This block carries a toy robot's arm out from its body. Take the arm's axis as datum: x along the block toward the body's peg, y up, z outward from the robot's middle.

The body's flat side is at z = 9.4. From it stand:
- a 3.6 mm round peg at x = 12, ending at z = 17.5;
- a rectangular spigot, x −1.95 to 3.35, y ±1.95, ending at z = 16.4;
- a sprung hook 3 mm wide at x = 6.1, its 0.45 mm barb facing down at y = −1.85 and catching at z = 16.5.

The arm is of ABS and has a 4.15 mm bore from z = 28.5 to 35.2, in a 6.4 mm well that opens outward. It must swing freely, yet come off with less than 20 N. A lug on the arm, at z 26.5 to 28.5, comes to rest against the block's underside 3.3 mm below the axis. One sliding core is allowed. One shape must serve both sides, turned over about x: 400,000 a year.

Spigot, hook and peg all enter from the body's side, so one slide along z can form everything that receives them: an 11 × 4 mm hollow and a round socket 0.015 mm tight on the peg. The mould parts through the middle of the block and its outer peg. Its halves shut on the slide to make the 3.6 × 2.2 mm windows in which the hook catches.

ABS suits the snap. The arm turns on a 4 mm peg, split by a 1.7 mm slit, with a narrow barb on each prong just beyond the arm's seat. Each prong is 1.15 mm thick and about 7 mm long, and bends 0.3 mm to pass the bore. Its section is a segment of the round peg, with the outer skin 0.68 mm from the neutral axis: 3 × 0.68 × 0.3/7² = 1.2 % strain.

The barbs' backs slope at 40°, to keep within the 20 N limit. With I = 0.27 mm⁴ and E = 2200 MPa, the two prongs press outward with 2 × 3 × 2200 × 0.27 × 0.3/7³ = 3.1 N. As they bend, their backs lean to about 36°. ABS on ABS has a friction of 0.6 to 0.7, or 31 to 35°, so the arm comes off at 3.1 × tan 67° = 7 N to 3.1 × tan 71° = 9 N. Backs of 55° would lean only to 51°, and hold the arm to 3.1 × tan 82° = 22 N or even 3.1 × tan 86° = 44 N.

The block is 6.6 mm high, which puts its flat underside 3.3 mm below the axis as the arm's stop. It ends at z = 28.3, clear of the arm by 0.2 mm.

The model, in OpenSCAD:

```openscad
// Shoulder. A hollow block on the gearbox's peg and spigot, held by its hook; the arm swings freely on its split peg.

$fn = 96;

WALL = 1.3;
RIB_DRAFT = 0.6;
LEAD = 0.3;  // lead-in on pegs, shafts and bores
TIGHT = 0.015;  // push fits, on the diameter: with their short seats, a thumb closes them
SNUG = 0.05;
SEAT = 1.6;  // straight length of a push fit; the rest is relieved, and has draft
// split pegs; steeper backs would hold the arm too fast
BARB = 0.38;
BARB_W = 1.2;
BARB_BACK = 40;
CREST = 0.15;
FAR = 40;  // reach of cuts that go right through
CASE_W = 9.4;
SHOULDER_PEG_D = 3.6;
SHOULDER_HOOK_X = 6.1;
SHOULDER_CATCH = 16.5;
BLOCK_L = 12;
BLOCK_T = 6.6;
BLOCK_Z = [CASE_W, 28.3];
// its hollow, and the windows that the gearbox's hook catches in
BLOCK_ROOM = [-2, 9, -2, 2, 0.8];
BLOCK_WINDOW = [3.6, 2.2];
ARM_PEG_D = 4;
ARM_PEG_END = 37;
ARM_SLIT = 1.7;
ARM_SEAT = 35.2;
eps = 0.01;

function rise(length, angle) = abs(length) * tan(angle);

// A round peg with a lead-in.
module peg(d, root, tip) {
    rotate_extrude()
        polygon([[0, root], [d / 2, root], [d / 2, tip - LEAD], [d / 2 - LEAD, tip], [0, tip]]);
}

// The hole that grips a plug of that diameter.
module socket(d, mouth, end) {
    r = (d - TIGHT) / 2;
    seat = mouth + SEAT;
    rotate_extrude()
        polygon([
            [0, mouth - eps],
            [r + LEAD + eps, mouth - eps],
            [r, mouth + LEAD],
            [r, seat],
            [r - rise(end - seat, RIB_DRAFT), end],
            [0, end]
        ]);
}

module barbs(d, catch, tip) {
    r = d / 2;
    crest = catch + BARB / tan(BARB_BACK);
    intersection() {
        rotate_extrude()
            polygon([
                [0, catch - r / tan(BARB_BACK)],
                [r + BARB, crest],
                [r + BARB, crest + CREST],
                [r - SNUG, tip - LEAD - SNUG],
                [0, tip - LEAD - SNUG]
            ]);
        translate([-d, -BARB_W / 2, 0])
            cube([2 * d, BARB_W, tip]);
    }
}

// A peg, split along y from root to tip. Each prong has a narrow barb; the two together need about a third of the slit to pass their hole.
module split_peg(d, root, catch, tip, gap) {
    bend = gap / 2 - SNUG;
    difference() {
        union() {
            peg(d, root - eps, tip);
            barbs(d, catch, tip);
        }
        hull()
            for (x = [-SNUG, SNUG], z = [root + bend, tip + gap - bend])
                translate([x, 0, z])
                    rotate([90, 0, 0])
                        cylinder(r = bend, h = 2 * d, center = true);
    }
}

module block_section() {
    half = BLOCK_T / 2;
    end = half + 0.2;
    turn = atan2(half, 0.2);
    hull() {
        polygon([[-end, 0], [BLOCK_L / 2, -1], [BLOCK_L + end, 0], [BLOCK_L / 2, 1]]);
        for (side = [-1, 1]) {
            translate([0.2 - end + tan(turn / 2), side * (half - 1)])
                circle(r = 1);
            translate([BLOCK_L + end - 0.2 - 1.8 * tan(turn / 2), side * (half - 1.8)])
                circle(r = 1.8);
        }
    }
}

module block_room() {
    r = BLOCK_ROOM[4];
    height = BLOCK_Z[1] - WALL - LEAD - BLOCK_Z[0];
    hull()
        for (x = [BLOCK_ROOM[0] + r, BLOCK_ROOM[1] - r], y = [BLOCK_ROOM[2] + r, BLOCK_ROOM[3] - r])
            translate([x, y, BLOCK_Z[0] - eps])
                cylinder(r1 = r + rise(eps, RIB_DRAFT), r2 = r - rise(height, RIB_DRAFT), h = height + eps);
}

inner = BLOCK_Z[0];
outer = BLOCK_Z[1];

difference() {
    translate([0, 0, inner])
        linear_extrude(outer - inner)
            block_section();
    block_room();
    translate([BLOCK_L, 0, 0])
        socket(SHOULDER_PEG_D, inner, outer - WALL);
    translate([SHOULDER_HOOK_X - BLOCK_WINDOW[0] / 2, -FAR, SHOULDER_CATCH])
        cube([BLOCK_WINDOW[0], 2 * FAR, BLOCK_WINDOW[1]]);
}
split_peg(ARM_PEG_D, outer, ARM_SEAT + SNUG, ARM_PEG_END, ARM_SLIT);
```
